All the power and control units of a driverless truck are to be wired on the bench and fitted in one piece. This part carries them, and leads their heat, about 150 W, into the steel bulkhead behind.

Datum: truck's middle and floor.
- Free field on the bulkhead: from 246 mm left to 438 mm right, seen from the front, and 475 to 872 mm high. It has M6 threads at −235, 100 and 420 mm, at heights of 606 and 859 mm.
- Units, width × height in mm: inverter 180 × 130, computer 220 × 124, steering drive 150 × 88, safety controller 160 × 88, converter 140 × 88, router 110 × 88, fuse box 80 × 88, two fuses and two contactors 60 × 88 each. Their 4 mm bases take M5 screws, 7 mm in from the corners.
- Circuit board 170 × 120, on six M3 spacers: three along its top edge and three along its bottom edge, 80 mm apart and 5 mm in from the edges.
- Total 8 kg. Indoor truck, 150 a year.

Heat asks for aluminium, and the bench wiring for threads that need no nuts behind. I take 8 mm 5052 plate, 677 × 368 mm, laser-cut, drilled and tapped. It lies flat on the bulkhead over its whole area, so the heat has a short, wide way into the steel.

The thickness suits the screws: an M5 × 10 passes the 4 mm base and has 6 mm of thread, without touching the bulkhead.

The units stand in three rows. Converter, safety controller, fuses and contactors share the top one. Board, computer and inverter fill the middle, and router and steering drive the bottom. The gaps between rows are cable ducts.

The inverter gets four screws, for good contact; the other units get two, across their corners or, on the computer, along its top edge. That makes 24 M5 and six M3 threads. Six 6.6 mm holes take the fixing screws.

The part in build123d (millimetres):

```python
"""Electronics plate. It leads the drives' heat into the bulkhead.
Drawn lying down: x runs to the right from the truck's middle, y is the height above the floor, and z = 0 lies on the bulkhead."""

from build123d import *

PANEL_T, PANEL_X, PANEL_Z = 8, (-245, 432), (500, 868)
PANEL_SCREWS = [(x, z) for x in (-235, 100, 420) for z in (606, 859)]
LOW_ROW, MID_ROW, TOP_ROW = 552, 682, 806
ROUTER, STEER_DRIVE = (-175, LOW_ROW, 110, 88, 32), (345, LOW_ROW, 150, 88, 45)
COMPUTER, INVERTER = (85, MID_ROW, 220, 124, 55), (335, MID_ROW, 180, 130, 70)
CONVERTER, SAFETY, FUSE_BOX = (-172, TOP_ROW, 140, 88, 40), (-18, TOP_ROW, 160, 88, 45), (106, TOP_ROW, 80, 88, 45)
FUSE, CHARGE_FUSE = ((x, TOP_ROW, 60, 88, 36) for x in (180, 320))
MAIN, CHARGE = ((x, TOP_ROW, 60, 88, 66) for x in (250, 390))  # the contactors
BOARD_AT = (-150, 684)
BOARD_HOLES = [(x, y) for x in (-80, 0, 80) for y in (-55, 55)]
CLEAR = {3: 3.4, 4: 4.5, 5: 5.5, 6: 6.6, 8: 9, 10: 11, 12: 13.5, 16: 17.5}
CUT = Mode.SUBTRACT


def moved(points, by):
    return [(x + by[0], y + by[1]) for x, y in points]


def outline(points):
    """A face through (x, y) or (x, y, corner radius)."""
    area = sum(a[0] * b[1] - b[0] * a[1] for a, b in zip(points, [*points[1:], points[0]]))
    with BuildSketch() as face:
        Polygon(*[p[:2] for p in (points if area > 0 else points[::-1])], align=None)
        for x, y, r in (p for p in points if len(p) == 3):
            fillet(face.vertices().sort_by_distance((x, y, 0))[0], r)
    return face.sketch


def holes(d, points):
    with Locations(*points):
        Circle(d / 2, mode=CUT)


def ears(unit):
    """The four fixing holes of an electronics unit, about its middle."""
    wide, high = unit[-3:-1]
    return [(x, y) for x in (7 - wide / 2, wide / 2 - 7) for y in (7 - high / 2, high / 2 - 7)]


PANEL_UNITS = [INVERTER, COMPUTER, STEER_DRIVE, SAFETY, CONVERTER, ROUTER, FUSE, CHARGE_FUSE, FUSE_BOX, MAIN, CHARGE]
USED_EARS = {INVERTER: slice(4), COMPUTER: slice(1, 4, 2)}  # the others are screwed down across their corners
UNIT_SCREWS = [p for unit in PANEL_UNITS for p in moved(ears(unit)[USED_EARS.get(unit, slice(0, 4, 3))], unit)]

(x0, x1), (z0, z1) = PANEL_X, PANEL_Z
with BuildPart() as plate:
    with BuildSketch():
        add(outline([(x0, z0, 5), (x1, z0, 5), (x1, z1, 5), (x0, z1, 5)]))
        holes(CLEAR[6], PANEL_SCREWS)
        holes(5, UNIT_SCREWS)
        holes(3, moved(BOARD_HOLES, BOARD_AT))
    extrude(amount=PANEL_T)

result = plate.part
```
